Two drooping tailplanes of a jet target must be joined to each other beneath its tapering tail, each loaded by up to 500 N, up or down, 160 mm out from its root point. The root points lie 78 mm each side of the body's axis and 140 mm below it; from each, a flat tang 15.9 mm thick and 33 mm wide fore and aft runs 48 mm inward, rising at 30°. Behind is a flat 8 mm bulkhead, which takes the fixings; above is the body, 92.5 mm in radius; a gas inflator, 48 mm across, lies 195 mm below the axis, and a loom in a grommet for a 22 mm hole passes 118 mm below it. The fairing leaves 154 mm of width. Sixty sets a year are exposed to sea water.

When both tailplanes lift, their root moments oppose each other, so the shortest path is one piece from tang to tang. It is milled from 25 mm 6061-T6 plate, both slots in one set-up, which fixes the droop angles to each other.

Each slot is 16 mm wide, 0.1 over the tang, and grips 37 mm of it, with a chamfered mouth for entry. Held over about 31 mm, the tang presses on the jaw's tip with 500 × 206 ÷ 31 = 3.3 kN. The upper jaw is thinnest at the slot's round end, at 19 mm. With a lever of 46 mm to the middle of that section it bends at 152 N m ÷ 1,520 mm³ = 100 MPa, and the pull adds 5, which leaves room below 240 for the peak at the round end.

The top is hollowed to clear the body by 2 mm, and an arch of 48 mm radius clears the inflator. Two 6 mm dowels set the position and take shear; four M5 screws clamp the yoke to the bulkhead.

The part in build123d (millimetres):

```python
"""Tailplane yoke. Both tangs plug into its slots; it carries their bending from one side to the other.

x and heights (z) are measured from the body's axis. A station is a distance behind the tip of the nose (y = -station).
"""

import math
from build123d import *

BODY_R = 178
PLATE = 8  # the bulkhead's thickness
CLEARANCE = {2.5: 2.9, 3: 3.4, 4: 4.5, 5: 5.5, 6: 6.6, 8: 9}  # ISO 273, medium
TAIL_ROOT, DROOP = (78, -140), 30
ELEVATOR_HINGE = 3445
TANG = (-48, 3390)
SERVO_SIZE = (36, 28, 64)
TAIL_BULKHEAD = ELEVATOR_HINGE - SERVO_SIZE[1] / 2 - PLATE
YOKE, YOKE_WIDTH, YOKE_HEIGHTS, YOKE_ARCH_R, YOKE_GAP = 25, 148, (-163, -76), 48, 2
YOKE_SLOT = 16
YOKE_MOUTH = -11
YOKE_LEAD_IN = 1
YOKE_SCREWS, YOKE_DOWEL, YOKE_DOWEL_SIZE = [(56, -103), (46, -151)], (55, -87), (6, 24)  # x, height; the dowel's diameter, length
TAPER_START = 2745
TAPER_R = 1800
TAPER_ANGLE = 9.7
TAIL_LOOM_HOLE = (0, -118)
TAIL_LOOM_D = 22
INFLATOR_HEIGHT = -195
SIDES = (1, -1)


def sin(degrees):
    return math.sin(math.radians(degrees))


def cos(degrees):
    return math.cos(math.radians(degrees))


def across(station):
    """The plane square to the body at a station; its normal points aft."""
    return Plane.XZ.offset(station)


def rear_slope(station):
    return min(math.degrees(math.asin(max(station - TAPER_START, 0) / TAPER_R)), TAPER_ANGLE)


def rear_r(station):
    slope = rear_slope(station)
    return BODY_R - TAPER_R * (1 - cos(slope)) - max(station - TAPER_START - TAPER_R * sin(slope), 0) * sin(slope) / cos(slope)


def bores(places, d, depth):
    """Through holes that start just outside each place."""
    return [Solid.make_cylinder(d / 2, depth + 2, Plane(place * Pos(0, 0, -depth))) for place in places]


def facing(x, station, z, way):
    """A place on a bulkhead, z pointing forward (1) or aft (-1)."""
    return Location((x, -station, z), (-90 * way, 0, 0))


YOKE_SCREW_AT = [facing(side * x, TAIL_BULKHEAD, z, 1) for x, z in YOKE_SCREWS for side in SIDES]
YOKE_DOWEL_AT = [facing(side * YOKE_DOWEL[0], TAIL_BULKHEAD, YOKE_DOWEL[1], 1) for side in SIDES]


def lifted(places, height):
    return [at * Pos(0, 0, height) for at in places]


with BuildPart() as yoke:
    with BuildSketch(across(TAIL_BULKHEAD - YOKE)) as outline:
        with Locations((0, sum(YOKE_HEIGHTS) / 2)):
            Rectangle(YOKE_WIDTH, YOKE_HEIGHTS[1] - YOKE_HEIGHTS[0])
        Circle(rear_r(TAIL_BULKHEAD - YOKE) + YOKE_GAP, mode=Mode.SUBTRACT)
        with Locations((0, INFLATOR_HEIGHT)):
            Circle(YOKE_ARCH_R, mode=Mode.SUBTRACT)
        for side in SIDES:
            with Locations(Location((side * TAIL_ROOT[0], TAIL_ROOT[1]), -side * DROOP)):
                SlotCenterToCenter(-2 * TANG[0], YOKE_SLOT, mode=Mode.SUBTRACT)
                Rectangle(-2 * YOKE_MOUTH, YOKE_WIDTH, mode=Mode.SUBTRACT)
            chamfer(outline.vertices().sort_by_distance((side * TAIL_ROOT[0], TAIL_ROOT[1], 0))[:2], YOKE_LEAD_IN)
        with Locations(TAIL_LOOM_HOLE):
            Circle(TAIL_LOOM_D / 2, mode=Mode.SUBTRACT)
    extrude(amount=YOKE)
    add(bores(lifted(YOKE_SCREW_AT, YOKE), CLEARANCE[5], YOKE + 1), mode=Mode.SUBTRACT)
    add(bores(lifted(YOKE_DOWEL_AT, YOKE), YOKE_DOWEL_SIZE[0], YOKE + 1), mode=Mode.SUBTRACT)

result = yoke.part
```
